Design the arm that holds a robot's welding torch out to one side. x runs outward from the tool axis, z up, and z = 0 is the underside of the plate it hangs from.

Plate: four M4 screws at x = 2 and 17, y = ±5.5 mm, reach 8.5 mm down. On y = 0 it has seats for 3 mm pins, 4 mm deep: a hole at x = -3, a slot at 21.5 mm. Other screw heads beside the arm need it to stay within y = ±13 mm.

Torch clamp: its lug, 26 mm high, lies on the side y > 0 with its face on y = 0. It pivots at x = 52, z = -63 mm on an M8 screw, which enters it by 14 mm, and leaves outward, 12° below level.

Loads reach 15 N m in any direction. Keep it light, since it rides on the wrist. Quantity: 50 yearly.

A slanted strut from plate to pivot is the shortest way. I mill it from 20 mm 6061-T6 plate. At the pivot only the front 10 mm remain, so the clamp's lug laps the arm on its centre plane.

Sideways bending is worst there. Counting only the metal beside the 13.5 mm counterbore, 15 N m gives 15,000 / (12.5 × 10² / 6) = 72 MPa, about a quarter of yield. The counterbore is 4 mm deep, so an M8 × 20 screw enters the lug by 14 mm.

Two windows save weight. Their corners have 2.1 mm radius for a 4 mm cutter, which works 10 mm deep from either side. The weak spot is the outer rim beside the lower window, about 1.2 mm wide. Bending in the arm's plane puts some 760 N into it, or 32 MPa, but a hard knock could dent it.

The M4 threads at x = 17 run out into a window; those at x = 2 are blind. Two pressed pins locate the root.

The part in CadQuery (millimetres):

```python
"""Bracket arm."""

import cadquery as cq

PRESS = 0.02  # a dowel reamer is so much under its pin
PITCH = {2: 0.4, 2.5: 0.45, 3: 0.5, 4: 0.7, 5: 0.8, 6: 1, 8: 1.25}
CLEAR = {2: 2.4, 2.5: 2.9, 3: 3.4, 4: 4.5, 5: 5.5, 6: 6.6, 8: 9}
HEAD = {2: 3.8, 2.5: 4.5, 3: 5.5, 4: 7, 5: 8.5, 6: 10, 8: 13}  # ISO 4762
DRILL_POINT = 0.3  # height of a 118 degree point, times the drill
BRACKET_THICK = 20
BRACKET_ROOT = (-7, 25)
BRACKET_SCREWS, BRACKET_ROWS, BRACKET_PINS, BRACKET_PIN = (2, 17), (-5.5, 5.5), (-3, 21.5), (3, 8)
BRACKET_PIVOT, BRACKET_BOSS, PIVOT_SCREW = (52, -63), 13, 8
BRACKET_WINDOWS = [[(3, -9), (26, -9), (30, -32), (26, -38)], [(32, -20), (46, -36), (39, -50), (31, -41)]]
TORCH_LEAN = 12


def cutter(*steps, point=False):
    """A hole down from z = 0, through its steps (diameter, depth)."""
    last, bottom = steps[-1]
    corners = [(0, 0.5), (steps[0][0] / 2, 0.5)]
    corners += [(d / 2, -depth) for d, depth in steps]
    corners.append((0, -bottom - point * DRILL_POINT * last))
    return cq.Workplane("XZ").polyline(corners).close().revolve(360, (0, 0), (0, 1))


def reamed(d, depth):
    """A blind seat for a pin, with the drill's run-on under it."""
    core = round(d - 0.2, 1)
    return cutter((d, depth + 0.5), (core, depth + 0.5), (core, depth + 1.5), point=True)


def tapped(thread, grip):
    """A blind thread for a screw that enters by grip; tap and drill each run on by 1.6 pitches."""
    pitch = PITCH[thread]
    depth = grip + 1.6 * pitch
    return cutter((thread, depth), (thread - pitch, depth), (thread - pitch, depth + 1.6 * pitch), point=True)


def bracket_lap():
    """The room for the clamp's lug."""
    x, z = BRACKET_PIVOT
    r = BRACKET_BOSS + 0.5
    return (
        cq.Workplane("XZ", origin=(x, 0, z))
        .moveTo(0, -r)
        .lineTo(40, -r)
        .lineTo(40, r)
        .lineTo(0, r)
        .threePointArc((-r, 0), (0, -r))
        .close()
        .extrude(-BRACKET_THICK)
        .rotate((x, 0, z), (x, -1, z), -TORCH_LEAN)
    )


def make_bracket_arm():
    """In the xz plane, with its root on z = 0; the boss keeps the front half of the thickness."""
    x, z = BRACKET_PIVOT
    left, right = BRACKET_ROOT
    back = BRACKET_THICK / 2
    arm = (
        cq.Workplane("XZ", origin=(0, back, 0))
        .polyline([(left, 0), (left, -4), (x - 9, z - 9), (x + 10, z + 6), (right, -4), (right, 0)])
        .close()
        .extrude(BRACKET_THICK)
    )
    boss = cq.Workplane("XZ", origin=(x, back, z)).circle(BRACKET_BOSS).extrude(BRACKET_THICK)
    near = cq.selectors.NearestToPointSelector
    arm = (
        arm.union(boss)
        .edges(near((right, 0, -4)) + near((x - 9, 0, z - 9)) + near((x + 10, 0, z + 6)))
        .fillet(6)
    )
    for corners in BRACKET_WINDOWS:
        window = (
            cq.Workplane("XZ", origin=(0, back, 0))
            .polyline(corners)
            .close()
            .extrude(BRACKET_THICK)
            .edges("|Y")
            .fillet(2.1)
        )
        arm = arm.cut(window)
    arm = arm.cut(bracket_lap())
    arm = (
        arm.faces("<Y")
        .workplane(origin=(x, 0, z))
        .cboreHole(CLEAR[PIVOT_SCREW], HEAD[PIVOT_SCREW] + 0.5, 4, depth=BRACKET_THICK / 2 + 1)
    )
    for y in BRACKET_ROWS:
        arm = arm.cut(tapped(4, 8.5).translate((BRACKET_SCREWS[0], y, 0)))
        # these run into the window
        arm = arm.cut(cutter((4, 9.5)).translate((BRACKET_SCREWS[1], y, 0)))
    for pin in BRACKET_PINS:
        arm = arm.cut(reamed(BRACKET_PIN[0] - PRESS, BRACKET_PIN[1] / 2).translate((pin, 0, 0)))
    return arm


result = make_bracket_arm()
```
